Two upright plates join a shuttle's bulkheads; 200 a year, one part for both hands. Datum: axle line, floor; (y rearward, z up), mm.

- Bulkheads: y ±380.5; M5 at z 45, 120, 303, 318; slots 40 high, 10.1 wide, at z 82.
- Pan: z 25; M5 at y ±90, ±220, ±350.
- Fork: z 314, y within ±132; M5 at ±118; 1.3 kN down, at worst all at one end.
- Decks: z 348; M4 at ±160, ±255, ±350.
- Cross rails: beyond y ±371, above z 328.
- Wheel arm: 20 mm pin (150, 80), M5 on 36 mm circle; buffer M5 (-62, 80); spring block M6 (-106±12, 190.7); switch M3 (-168.5, 87±8).
- Wheel reducer: 86 mm, (0, 80), moving ±10; fitted from outside, raised by 23, with its motor's plugs (20 wide) then up to z 145.
- Climbing motors: 60 mm square, z 203, y ±172 to ±370; flanges 86 mm to ±374, on plates 96 mm round from there to ±387; cables above.
- Harness rods: M4, z 154, y ±62, ±347, -232.
- Cable rings: M5 (±95, 302). Sockets: 22 mm (±160, 305).
- Cables cross at (-265, 84).

One plate must serve both hands, so every hole goes right through or sits at mid-thickness, and the pin's seat is chamfered on both faces.

It is laser cut from 9.53 mm 6061-T6. That thickness takes M5 threads in the edges with 2.3 mm of metal on each side. Edges are tapped and the pin's seat reamed in a jig.

A 36 mm high tab at each end enters the bulkhead's slot. The reducer gets an opening 94 mm wide, open below and up to z 150. Notches from y 160 outward, z 164 to 259, pass the climbing motors; they step down to z 140 at the ends for the flanges and the plates that carry them.

A 160 x 62 mm window passes the cables, and four more lighten the plate. The largest leaves a 24 mm bridge under the fork. With 1.3 kN acting 17 mm inside one end, it sees 21 N m, about 40 MPa beside the screw's thread.

CAD program (CadQuery, mm):

```python
"""Side plate. Joins the bulkheads, and carries a swing arm, the fork and the decks. x toward the rear, y up; either face may look outward."""

import cadquery as cq

SKIN = 1.9
PAN_T = 3.04
PLATE = 9.53
PITCH = {3: 0.5, 4: 0.7, 5: 0.8, 6: 1, 8: 1.25}
CORE = {3: 2.5, 4: 3.3, 5: 4.2, 6: 5, 8: 6.8}
CLEAR = {3: 3.4, 4: 4.5, 5: 5.5, 6: 6.6, 8: 9}
LEAD_IN = 0.5
X, Y = cq.Vector(1, 0, 0), cq.Vector(0, 1, 0)
FLANK_Y = 390
SKIRT_Z, DECK_Z = 22, 350
NOTCH_Y = 132
DECK_SCREW_Y = (160, 255, 350)
BUTTON_HOLE = 22.3
PAN_TOP = SKIRT_Z + PAN_T
RAIL_T = 19.05
RAIL_H = 88.9
RAIL_TOP = 417
BULKHEAD_IN = FLANK_Y - PLATE
HEAD_GAP_Z, HEAD_GAP_Y, HEAD_SILL, WINDOW_R = (140, 259), 160, (364, 164), 15
SIDE_TAB_Z, SIDE_TAB, SIDE_SCREW_Z = 82, 36, (45, 120, 303, 318)
SIDE_LEAD_WINDOW = (-265, 84, 160, 62)
SIDE_WINDOWS = [SIDE_LEAD_WINDOW, (275, 84, 140, 62), (0, 255, 270, 70), (268, 303, 154, 40), (-268, 303, 154, 40)]
PAN_SIDE_SCREW_Y = (-350, -220, -90, 90, 220, 350)
REDUCER_FLANGE = 86
WHEEL_D = 160
AXLE_Z = WHEEL_D / 2
ARM_L = 150
ARM_R = 50
ARM_TAIL = 132
ARM_TAIL_H = 15
ARM_STOP = 62
PIVOT_D = 20
PIVOT_PCD = 36
SPRING_Y = 106
SPRING_L = 75
SEAT = (30, 4)
SPRING_Z = AXLE_Z + ARM_TAIL_H + SEAT[1]
SPRING_BLOCK, SPRING_BLOCK_SCREW = (38.1, 25.4, 34), 12
SPRING_BLOCK_Z = SPRING_Z + SPRING_L + SEAT[1] + SPRING_BLOCK[1] / 2
SAFETY_SWITCH_HOLES = [(-34, -8), (-34, 8)]
FLOOR_SWITCH_AT = (-ARM_TAIL - 2.5, AXLE_Z + 7)       # lets go of the arm's tail when the wheel has sunk 4 mm
FORK_Z = 314
FORK_SCREW_Y = (-118, 118)
CABLE_RING_AT = (95, 275)
CABLE_RING_SCREW = 27
LACING_Y = (-347, -232, -62, 62, 347)
LACING_Z = 154
DECK_LOOM_AT = (160, 305)


def spot(point, way):
    """A place at point whose z looks along way."""
    return cq.Location(cq.Plane(origin=point, normal=way))


BOTH = (-1, 1)


def blind(d, depth):
    """What tap and drill take from a blind hole whose mouth is at z = 0."""
    r, floor = CORE[d] / 2, depth + 2 * PITCH[d]
    profile = [(0, 0), (d / 2, 0), (d / 2, -depth), (r, -depth), (r, -floor), (0, -floor - 0.6 * r)]
    return cq.Workplane("XZ").polyline(profile).close().revolve(360, (0, 0, 0), (0, 1, 0)).val()


def across(points):
    return [(s * x, z) for s in BOTH for x, z in points]


def switch_holes(at):
    """The screws of a safety switch whose face lies at that point and looks along +x."""
    return [(at[0] + u, at[1] + v) for u, v in SAFETY_SWITCH_HOLES]


(low, high), top, end, rail_y = HEAD_GAP_Z, DECK_Z - SKIN, BULKHEAD_IN, FLANK_Y - RAIL_T - 0.5
tab0, tab1, under_rail = SIDE_TAB_Z - SIDE_TAB / 2, SIDE_TAB_Z + SIDE_TAB / 2, RAIL_TOP - RAIL_H - 0.5
half = [(end, PAN_TOP), (end, tab0), (FLANK_Y - 1, tab0), (FLANK_Y - 1, tab1), (end, tab1), (end, low), (HEAD_SILL[0], low), HEAD_SILL,
        (HEAD_GAP_Y, HEAD_SILL[1]), (HEAD_GAP_Y, high), (end, high), (end, under_rail), (rail_y, under_rail), (rail_y, top), (NOTCH_Y, top), (NOTCH_Y, FORK_Z)]

face = cq.Workplane("XY", origin=(0, 0, -PLATE / 2))
plate = (
    face.polyline(half + [(-y, z) for y, z in half[::-1]]).close().extrude(PLATE)
    .edges("|Z").filter(lambda e: abs(abs(e.Center().x) - HEAD_GAP_Y) < 0.01).fillet(10)
)

# room for the wheel's reducer
plate = plate.cut(face.center(0, AXLE_Z - ARM_R).slot2D(2 * (2 * ARM_R + 20), REDUCER_FLANGE + 8, 90).extrude(PLATE))

for y, z, w, h in SIDE_WINDOWS:
    plate = plate.cut(cq.Workplane("XY").box(w, h, PLATE).edges("|Z").fillet(WINDOW_R).translate((y, z, 0)))

plate = plate.cut(face.center(ARM_L, AXLE_Z).circle(PIVOT_D / 2).extrude(PLATE))
plate = plate.edges(
    cq.selectors.BoxSelector((ARM_L - 1, AXLE_Z - 1, -PLATE), (ARM_L + 1, AXLE_Z + 1, PLATE))
).chamfer(LEAD_IN)
plate = plate.cut(face.center(ARM_L, AXLE_Z).polarArray(PIVOT_PCD / 2, 45, 360, 4).circle(5 / 2).extrude(PLATE))

for d, points in (
    (5, across([(CABLE_RING_AT[0], CABLE_RING_AT[1] + CABLE_RING_SCREW)])),
    (CLEAR[5], [(-ARM_STOP, AXLE_Z)]),
    (CLEAR[6], [(s * SPRING_BLOCK_SCREW - SPRING_Y, SPRING_BLOCK_Z) for s in BOTH]),
    (3, switch_holes(FLOOR_SWITCH_AT)),
    (CLEAR[4], [(y, LACING_Z) for y in LACING_Y]),
    (BUTTON_HOLE, across([DECK_LOOM_AT])),
):
    plate = plate.cut(face.pushPoints(points).circle(d / 2).extrude(PLATE))

seats = [spot((y, PAN_TOP, 0), -Y) for y in PAN_SIDE_SCREW_Y] + [spot((y, FORK_Z, 0), Y) for y in FORK_SCREW_Y]
seats += [spot((s * end, z, 0), X * s) for s in BOTH for z in SIDE_SCREW_Z]
deck_seats = [spot((s * y, top, 0), Y) for s in BOTH for y in DECK_SCREW_Y]
for tool, places in ((blind(5, 13), seats), (blind(4, 10), deck_seats)):
    for place in places:
        plate = plate.cut(cq.Workplane(obj=tool.moved(place)))

result = plate
```
